A spraying multicopter turns two of its rotors anticlockwise, seen from above, and each has two of these folding blades; 600 are wanted a year. The blade swings on a 9.8 mm steel bush 16 mm from the rotor's axis, between plates 8.7 mm apart that also hold a 0.7 mm spring and a 1.5 mm washer. The other blade's pivot is 32 mm away, and the two roots must pass each other. The rotor is 560 mm across. It lifts 41 N at 4,450 rpm for most of its life and 80 N at 6,200 rpm, when each blade pulls about 2 kN on its pivot.

The pull on the pivot governs the root, and the lift governs the rest. Moulding in PA6-GF30 suits 600 alike blades that get broken and replaced.

The eye is 30 mm across and 6.5 mm thick, which fills the room between spring and washer. Beside its 10 mm bore, 2 kN on 20 x 6.5 mm is 15 MPa on average. At the hole's edge it may reach four times that, so the eye is to be spun above top speed. Two such eyes on 32 mm centres clear each other by 2 mm, and a small flat at the back takes the gate.

The blade reaches 264 mm from its pivot. Its chord grows to 50 mm at 85 mm out and falls to 9 mm at the tip, while thickness drops from 5.4 to 1.4 mm. From 58 mm out, twist goes from 20 to 6 degrees, a pitch of roughly 200 mm over the outer half. Both edges keep a 0.9 mm land, where the mould parts.

CAD program (CadQuery, mm):

```python
"""Blade CCW."""

from math import radians, sqrt, tan
import cadquery as cq

BLADE_LAND = 0.9
BLADE_ROOT_D = 30
BLADE_ROOT_H = 6.5
BLADE_BORE = 10
BLADE_ROWS = [  # from the pivot: leading edge, chord, thickness, twist
    (2, 13, 26, 5, 0), (17, 13, 28, 5.4, 2), (35, 14.5, 36, 5.3, 14), (58, 18, 46, 4.7, 20), (85, 19.5, 50, 4.1, 17), (130, 17.5, 46, 3.3, 12.5),
    (180, 13.5, 37, 2.7, 9.5), (225, 9, 27, 2.1, 7.5), (250, 5, 19, 1.7, 6.5), (264, 1, 9, 1.4, 6)]


def aerofoil(x, lead, chord, thickness, twist, hand):
    """One section of the blade: cambered, with a land at each edge for the mould's parting."""
    def skin(side):
        stations = (0, 0.02, 0.08, 0.2, 0.35, 0.55, 0.78, 1)
        camber = 0.03 * chord * min(x / 55, 1)
        return [(hand * (lead - s * chord), (0.4 - s) * chord * tan(radians(twist)) + 4 * camber * s * (1 - s)
                 + side * (BLADE_LAND + (thickness - BLADE_LAND) * 2.6 * sqrt(s) * (1 - s)) / 2) for s in stations]
    upper, lower = skin(1), skin(-1)
    return (
        cq.Workplane("YZ", origin=(x, 0, 0))
        .spline(upper)
        .lineTo(*lower[-1])
        .spline(lower[::-1])
        .close()
        .val()
    )


hand = 1

r, h = BLADE_ROOT_D / 2, BLADE_ROOT_H / 2
blade = cq.Workplane(obj=cq.Solid.makeLoft([aerofoil(*row, hand) for row in BLADE_ROWS]))
root = (
    cq.Workplane("XZ")
    .polyline([(0, -h), (r - 0.2, -h), (r, 0), (r - 0.2, h), (0, h)])
    .close()
    .revolve(360, (0, 0, 0), (0, 1, 0))
)
bore = cq.Workplane("XY").circle(BLADE_BORE / 2).extrude(5, both=True)
flat = cq.Workplane("XY").box(1.3, 2 * r, 2 * r, centered=(False, True, True)).translate((-r - 1, 0, 0))  # flat for the gate

result = blade.union(root).cut(bore).cut(flat)
```
